Between a plywood tray and the battery strapped under it, a survey drone needs a layer that grips the battery and evens out the contact. Take the midpoint between the tray's two front screws as datum, x aft. These screws sit at y = ±20 with flush heads 6.7 mm across, and are driven from below after the layer is already in place. The tray is 54 mm wide, but 47 mm at the straps, and ahead of x = −38 it tapers to 30 mm at x = −73; the battery is 47 mm wide and 96 mm long, with its centre set anywhere from x = −17 to +15. Two 20 mm straps press it up at x = −16 and +16. Behind the battery, a stop's plate slides against the tray and can come forward to x = 29. Launch drives the 500 g battery aft with 24 N. Forty are needed each year.

Soft, high-friction sheet is what the contact asks for, so the pad is 2 mm foam, cut flat by laser and taped to the tray.

It measures 82 × 43 mm. The width stays 2 mm inside the battery on each side, so no edge sticks out to be caught when the battery is slid in. Lengthwise it runs from x = −54 to +28: both straps press the battery onto it over their full width, and it ends 1 mm before the stop's foremost position, so the stop still lies flat on the tray.

Two notches, 10 mm wide, come in from the sides and end in a half-round about each screw. They leave 1.6 mm round the 6.7 mm heads, so the tray can be screwed in, or taken out, with the pad on it. The outer corners have a 4 mm radius.

The model, in FreeCAD:

```python
"""Battery pad. Keeps the battery from sliding; the tray's front screws are driven through its notches

The origin is the pad's centre, 13 mm ahead of the midpoint between those screws, on the face toward the battery;
x runs aft and z up to the tray. The x values in the constants count from the drone's nose.
"""

import FreeCAD as App
import Part
from FreeCAD import Vector

TRAY_FRAME = 138
SKID_FRAME = 250
DECK_SCREW_Y = 20
TRAY_SCREWS = (TRAY_FRAME, SKID_FRAME - 6)
BATTERY, BATTERY_PAD, BATTERY_PAD_X, PAD_NOTCH = (96, 47, 48), 2, (84, 166), 10

length = BATTERY_PAD_X[1] - BATTERY_PAD_X[0]
width = BATTERY[1] - 4
pad = Part.makeBox(length, width, BATTERY_PAD, Vector(-length / 2, -width / 2, 0))
pad = pad.makeFillet(4, [e for e in pad.Edges if e.BoundBox.ZLength > BATTERY_PAD / 2])

x = TRAY_SCREWS[0] - sum(BATTERY_PAD_X) / 2
r = PAD_NOTCH / 2
left, right = Vector(x - r, DECK_SCREW_Y, 0), Vector(x + r, DECK_SCREW_Y, 0)
outward = Vector(0, PAD_NOTCH, 0)
notch_end = Part.Arc(left, Vector(x, DECK_SCREW_Y - r, 0), right).toShape()
notch_sides = Part.makePolygon([right, right + outward, left + outward, left])
notch = Part.Face(Part.Wire([notch_end] + notch_sides.Edges)).extrude(Vector(0, 0, BATTERY_PAD))
pad = pad.cut(notch)
pad = pad.cut(notch.rotated(Vector(x, 0, 0), Vector(0, 0, 1), 180))

result = pad
Part.show(result)
```
